- Two of these, 184 mm apart, hold the pivot pin of an axle beam under a guided vehicle.
- Datum: the pin's axis; y level, z up. The pin is 20 mm and must line up through both plates.
- Sides: vertical frame plates with inner faces at y = ±233.5, available from z = 12 to about 65.
- Stop bars, 50 wide and 12 thick, butt against it at y = ±180, z = 2 to 14.
- To be screwed on: a pin keeper and bracket, M6 at y = ±20, z = 22; a plug box and bracket, M6 at y = ±45 and ±145, z = 15; a cable clip, M4 at y = -141, z = 50.
- Room: cables pass above z = 70, gear units below z = -65.
- Load: 1.2 kN up at the pin; up to 1.3 kN fore and aft along the pin, from the wheels' drive, all on one plate, which then takes up to 2.6 kN up, as the drive acts at the floor, 200 mm below the pin; up to 1 kN at a stop bar.
- 80 a year.

This is a flat beam between two frame plates with a precise hole in the middle. Laser-cut S235 plate gives the outline in one step and welds well.

The thickness is 8 mm, which gives M6 threads full depth without nuts and the pin a seat of 2,600 / (20 x 8) = 16 MPa at most. The plate is 72 mm high at the sides, with 50 mm of that against each frame plate for the weld. Round the pin it reaches down to z = -32, which leaves 22 mm of metal under the hole. The drive at the floor tips the beam, which adds 1.3 kN x 200 / 192 = 1.4 kN to the 1.2 kN up on the plate that it presses. Upright bending is still low: 2.6 kN x 467 / 4 = 304 Nm on about 9,800 mm³, or 31 MPa. The thrust along the pin counts for far more, as it bends one plate across its 8 mm: 1.3 kN x 467 / 4 = 152 Nm on 74 x 8² / 6 = 789 mm³, or 192 MPa if the stop bars give no help. Together that is 223 MPa at most, and S235 yields at 235 MPa, so the plate holds, but it must not be made thinner.

Welding pulls the plates, so the pivot is reamed to 20 H7 through both in line afterwards. The threads are tapped then too. All holes are in one pattern, so the same plate serves in all four places.

CAD program (build123d, mm):

```python
"""Pivot plate; z counts from the floor, 200 below the pin's axis."""

from build123d import *

HORN_Y = 236
HORN_T = 5
PIVOT_Z = 200
PIVOT_D = 20
PIVOT_T = 8
PIVOT_LOW, PIVOT_SIDE, PIVOT_TOP = 168, 190, 262
KEEPER_HOLES, BOX_HOLES = [(-20, 222), (20, 222)], [(-145, 215), (-45, 215), (45, 215), (145, 215)]
CLIP_AT = (-128, 250)
CLIP_REACH = 13
CLIP_HOLE = (CLIP_AT[0] - CLIP_REACH, CLIP_AT[1])
STOP_Y = 180
STOP_W = 50


def both_sides(half):
    """An outline that is symmetric about its second axis, from its right half."""
    return [*half, *[(-u, v) for u, v in half[::-1]]]


y = HORN_Y - HORN_T / 2
with BuildPart() as plate:
    with BuildSketch(Plane.YZ):
        Polygon(*both_sides([(35, PIVOT_LOW), (STOP_Y - STOP_W, PIVOT_SIDE), (y, PIVOT_SIDE), (y, PIVOT_TOP)]), align=None)
        with Locations((0, PIVOT_Z)):
            Circle(PIVOT_D / 2, mode=Mode.SUBTRACT)  # H7, reamed in line after welding
        with Locations(*KEEPER_HOLES, *BOX_HOLES):
            Circle(6 / 2, mode=Mode.SUBTRACT)  # M6
        with Locations(CLIP_HOLE):
            Circle(4 / 2, mode=Mode.SUBTRACT)  # M4
    extrude(amount=PIVOT_T / 2, both=True)

result = plate.part
```
